- Joins tyre, magnets and bearing covers of a hub motor wheel.
- Datum: tyre's middle plane, z along the axle.
- Tyre: foam-filled, bead bore 109 mm, beads 6 mm thick, outer faces at z = ±40.5. Rings outside press them in to z = ±40.
- Magnet ring: 94 mm outside, enters from +z, must stop at z = -16. Its air gap is 0.5 mm.
- Bearing covers: seat at z = ±37, with spigots 2 mm deep, 94 mm at +z and 92 mm at -z. The two bearings must line up.
- Each end takes six M4 screws on a 102 mm circle, entering 8 mm.
- Loads: 300 N radial, 13 N m peak torque.
- Wet floors. 400 a year.

The air gap is only 0.5 mm, so concentricity rules. I turn the rim from 6061 tube and bore both cover seats in one chucking. The bore steps down from 94 to 92 mm, so one tool reaches everything from the +z end, and the step at z = -16 is the magnets' stop.

Outside, a flange of 116 mm stands behind each bead at z = 35.2. With the ring at 40 it squeezes the 6 mm bead to 4.8.

The bead's 109 mm bore must get over that flange. I turn a well of 101 mm in the middle: with one side of the bead in it, the tyre has to span only 58 + 50.5 = 108.5 mm across. But the bead then lies askew, by the 20 mm from the well's floor to the flange's edge, which makes it √(108.5² + 20²) = 110.3 mm. That is 1.3 mm more than its bore, so it must be soaped and levered over; the rubber has to give 1 mm on its 110 mm seat anyway.

The well leaves a 3.5 mm wall over the magnets. It ends at z = ±15 and ramps up, which keeps about 2 mm of metal outside the 13 mm deep screw holes.

The part in CadQuery (millimetres):

```python
"""Rim."""

import cadquery as cq

BEAD_FITTED = 4.8
SIDES = (1, -1)
LEAD_IN = 0.5  # chamfer of the bore's mouths, the flanges and the rim's ends
BEAD_Z = 40  # faces that clamp the tyre
HUB_SCREWS, HUB_PCD = 6, 102
RIM_D, RIM_BORE, RIM_STEP_BORE, RIM_Z, WELL_D, WELL_Z, WELL_RAMP = 110, 94, 92, 37, 101, 15, 16  # the magnet ring stops on the bore's step
FLANGE_D, FLANGE_Z = 116, BEAD_Z - BEAD_FITTED  # the rim's flanges behind the beads
RIM_TAP, RIM_DRILL = 10, 13
STACK_Z0 = -16


def turned(corners):
    """Revolves a section of (radius, z) corners about z."""
    return cq.Workplane("XZ").polyline(corners).close().revolve(360, (0, 0, 0), (0, 1, 0))


def rim_section():
    """The rim's outside, from its middle to one end: the well over which the tyre is buttoned on, the flange, the bead's seat."""
    return [(WELL_D / 2, WELL_Z), (FLANGE_D / 2, WELL_Z + WELL_RAMP), (FLANGE_D / 2, FLANGE_Z - LEAD_IN), (FLANGE_D / 2 - LEAD_IN, FLANGE_Z), (RIM_D / 2, FLANGE_Z),
            (RIM_D / 2, RIM_Z - LEAD_IN), (RIM_D / 2 - LEAD_IN, RIM_Z)]


bore = [(RIM_BORE / 2 + LEAD_IN, RIM_Z), (RIM_BORE / 2, RIM_Z - LEAD_IN), (RIM_BORE / 2, STACK_Z0), (RIM_STEP_BORE / 2, STACK_Z0),
        (RIM_STEP_BORE / 2, LEAD_IN - RIM_Z), (RIM_STEP_BORE / 2 + LEAD_IN, -RIM_Z)]
rim = turned(rim_section() + bore + [(r, -z) for r, z in reversed(rim_section())])
for s in SIDES:
    end = cq.Workplane(cq.Plane((0, 0, s * RIM_Z), (1, 0, 0), (0, 0, s)))
    rim = (
        rim.copyWorkplane(end)
        .polarArray(HUB_PCD / 2, 0, 360, HUB_SCREWS)
        .hole(4, RIM_TAP)  # M4
        .copyWorkplane(end)
        .polarArray(HUB_PCD / 2, 0, 360, HUB_SCREWS)
        .hole(3.3, RIM_DRILL)
    )

result = rim
```
